A switch chip gives off 30 W and must pass it to air that is led through this part from front to rear, about 5.6 l/s with one fan out. Heights count from the top of the chip's lid, positions from its centre. A soft pad, 30 mm square and 0.5 mm thick, lies between chip and part. Four screws with 5 mm shoulders stand 49 mm to either side and 22 mm before and behind the centre, with their heads from 29.5 to 32.0 mm. Springs of 7 mm outside diameter and 25 mm fitted length sit under the heads and press with 12 N each. The case's lid is at 32.6 mm and may be leant on, but must not load the chip. A plastic film 0.5 mm thick, which leads the air, hangs from the lid across the middle of the part; over the fins its lower edge is at 30.8 mm, and over the base beside them at 5.0 mm. 4,000 are needed yearly.

Heat has to spread from a 30 mm square to a wide row of fins, so the part is an extrusion in aluminium 6063-T6, sawn to 60 mm, with the base faced flat for the pad.

The base is 110 mm wide to reach the screws, and 4 mm thick, which leaves exactly the springs' 25 mm below the heads. The 21 fins cover only the middle 85.3 mm, so the springs stand 2.8 mm clear of them. They end at 29.5 mm, below the tops of the screw heads, which meet a sagging lid first. The film under the lid sets this height. The heads stop the lid only after 0.6 mm, and fins 1 mm taller would end only 0.3 mm below the film, so a lid that is leant on would press the film on the fins and load the chip. As it is, the film hangs 1.3 mm above the fins, and 0.7 mm is left when the lid rests on the heads; the shorter fins cost less than 1 K. Beside the fins the film hangs 0.5 mm above the base, and meets it before the heads stop the lid. The film's designer is therefore asked to cut it 1 mm higher there, to 6.0 mm, which leaves 0.9 mm, and to keep its edge over the fins at 30.8 mm. The lid can still sag between the heads, which stand 98 mm apart: press on it there by hand, and see that the film stays clear of the fins.

Fins are 1.3 mm thick with 2.9 mm gaps, 25 mm deep: a 9 to 1 gap that can still be extruded. Their sides give 21 x 2 x 25 x 60 = 63,000 mm². At 30 W/m²K that means 16 K above the air. The 5.5 mm holes leave 0.25 mm round the shoulders, so the sink can settle flat on the chip.

The part in CadQuery (millimetres):

```python
"""Heat sink; z = 0 is the underside of its base, 0.5 mm above the chip's lid."""

import cadquery as cq

SINK_W, SINK_L, SINK_BASE, SINK_H, FIN_T, FIN_PITCH, FINS = 110, 60, 4, 29, 1.3, 4.2, 21
SINK_HOLES = [(x, y) for x in (-49, 49) for y in (-22, 22)]
SINK_HOLE_D = 5.5

sink = (
    cq.Workplane("XY")
    .box(SINK_W, SINK_L, SINK_BASE, centered=(True, True, False))
    .faces(">Z")
    .workplane()
    .pushPoints(SINK_HOLES)
    .hole(SINK_HOLE_D)
)

fins = (
    cq.Workplane("XY")
    .workplane(offset=SINK_BASE)
    .rarray(FIN_PITCH, 1, FINS, 1)
    .rect(FIN_T, SINK_L)
    .extrude(SINK_H - SINK_BASE)
)

result = sink.union(fins)
```
